A push rod drives a sliding table through this piece, which also carries tooling on its front. Measure from the table's top and centre-line. The table is 45 mm wide, with M4 threads in its front face 18 mm to each side and 5.5 mm down, and an open channel 30 mm wide whose roof is 6.5 mm down. The table's bottom edge is 12.5 mm down. The rod ends in a 13 mm steel face with an M5 thread, 12.5 mm right (seen from the front) and 27 mm down; its exact place varies by about 0.2 mm. Tooling needs three M5: two at 15 mm to each side, 13.7 mm down, and one in the middle, 6.7 mm down. Screw heads must not stand out of the front. A fixed cover is 9 mm behind the front face when the table is against its rear stop. The worst loads are a 250 N push at the middle hole and an 860 N rearward pull from the rod when the stroke ends. Make 3,000 a year.

The plate moves with the load, so it is aluminium 6061-T6, milled from flat bar in two set-ups and anodised. It is 8 mm thick, which leaves 1 mm to the cover behind. That depth sinks the M5 head by 5.1 mm with 2.9 mm of metal under it, and the M4 heads by 4.1 mm.

Under the rod's 860 N the lower part bends about the table's bottom edge: 860 × 14.5 = 12,500 N mm. The section there, less the two tooling holes, is about 36 x 8 mm, so the stress is about 32 MPa. The outline can therefore be cut away on the side without the rod.

Two lugs, 0.8 mm high, fit the table's channel with 0.05 mm at each side and place the plate without dowels. The rod's hole is 5.5 mm, so the M5 screw can shift 0.25 mm and the rod finds its own centre.

The model, in FreeCAD:

```python
"""End plate.

x runs from the plate's front face to the rear, y = 0 is the table's centre-line (minus is right, seen from the front), z = 0 lies 51 below the table's top.
"""

import math

import FreeCAD as App
import Part
from FreeCAD import Vector

HEIGHT = 51
EDGE = 0.3  # broken edges and lead-ins
CLEAR = {2: 2.4, 2.5: 2.9, 3: 3.4, 4: 4.5, 5: 5.5}
PLATE_T = 8  # the end plate, ahead of the table
TABLE_W = 45
TABLE_CHAMFER = 2.2
LAND_H = 0.4
DECK = HEIGHT - LAND_H
CHANNEL_W = 30
CHANNEL_Z = 44.5
PLATE_SCREWS = [(-18, 45.5), (18, 45.5)]
ROD_AXIS = (-12.5, 24)
PLATE_HOLES = [(-15, 37.3), (0, 44.3), (15, 37.3)]  # tool face: 3 x M5
PLATE_OUTLINE = [(-TABLE_W / 2, DECK - TABLE_CHAMFER), (-TABLE_W / 2, 20), (-17, 14.5), (-8, 14.5), (4, 25.5), (4, 32.5, 5.5), (19.5, 32.5), (TABLE_W / 2, 35.5),
                 (TABLE_W / 2, DECK - TABLE_CHAMFER), (TABLE_W / 2 - TABLE_CHAMFER, DECK), (TABLE_CHAMFER - TABLE_W / 2, DECK)]
HEAD_BORE = {4: (8, 4.1), 5: (9.5, 5.1)}  # counterbores: diameter, depth
LUG_Y, LUG_Z, LUG_H = (9, CHANNEL_W / 2 - 0.05), (41, CHANNEL_Z - 0.05), 0.8  # two lugs locate the plate in the channel
FRONT_TO_REAR = Vector(1, 0, 0)


def outline(corners, x=0):
    """A face at x through corners (y, z), or (y, z, radius) where they are rounded."""
    points = [Vector(x, c[0], c[1]) for c in corners]
    ends = []  # where each corner starts and ends, and the middle of its arc
    for i, corner in enumerate(corners):
        p = points[i]
        if len(corner) == 2:
            ends.append((p, None, p))
            continue
        radius = corner[2]
        back = (points[i - 1] - p).normalize()
        ahead = (points[(i + 1) % len(points)] - p).normalize()
        half = back.getAngle(ahead) / 2
        setback = radius / math.tan(half)
        middle = p + (back + ahead).normalize() * (radius / math.sin(half) - radius)
        ends.append((p + back * setback, middle, p + ahead * setback))
    edges = []
    for i, (start, middle, end) in enumerate(ends):
        edges.append(Part.LineSegment(ends[i - 1][2], start).toShape())
        if middle is not None:
            edges.append(Part.Arc(start, middle, end).toShape())
    return Part.Face(Part.Wire(edges))


def box_corners(us, vs, radius=None):
    return [(u, v, radius) if radius else (u, v) for u, v in ((us[0], vs[0]), (us[1], vs[0]), (us[1], vs[1]), (us[0], vs[1]))]


def lug_corners(side):
    return box_corners(sorted(side * y for y in LUG_Y), LUG_Z, 1)


def bore(place, radius, depth):
    """A cylinder from the front face to the rear, at (y, z)."""
    return Part.makeCylinder(radius, depth, Vector(0, *place), FRONT_TO_REAR)


plate = outline(PLATE_OUTLINE).extrude(FRONT_TO_REAR * PLATE_T)
plate = plate.makeChamfer(EDGE, [e for e in plate.Edges if abs(e.CenterOfMass.x) < 1e-6])

lugs = [outline(lug_corners(side), PLATE_T).extrude(FRONT_TO_REAR * LUG_H) for side in (-1, 1)]
plate = plate.multiFuse(lugs).removeSplitter()

through = PLATE_T + LUG_H + 1
holes = []
for size, places in ((4, PLATE_SCREWS), (5, [ROD_AXIS])):
    for place in places:
        holes.append(bore(place, CLEAR[size] / 2, through))
        holes.append(bore(place, HEAD_BORE[size][0] / 2, HEAD_BORE[size][1]))
for place in PLATE_HOLES:
    holes.append(bore(place, 2.5, through))
    holes.append(Part.makeCone(2.5 + EDGE, 2.5, EDGE, Vector(0, *place), FRONT_TO_REAR))
for hole in holes:
    plate = plate.cut(hole)

result = plate.removeSplitter()
Part.show(result)
```
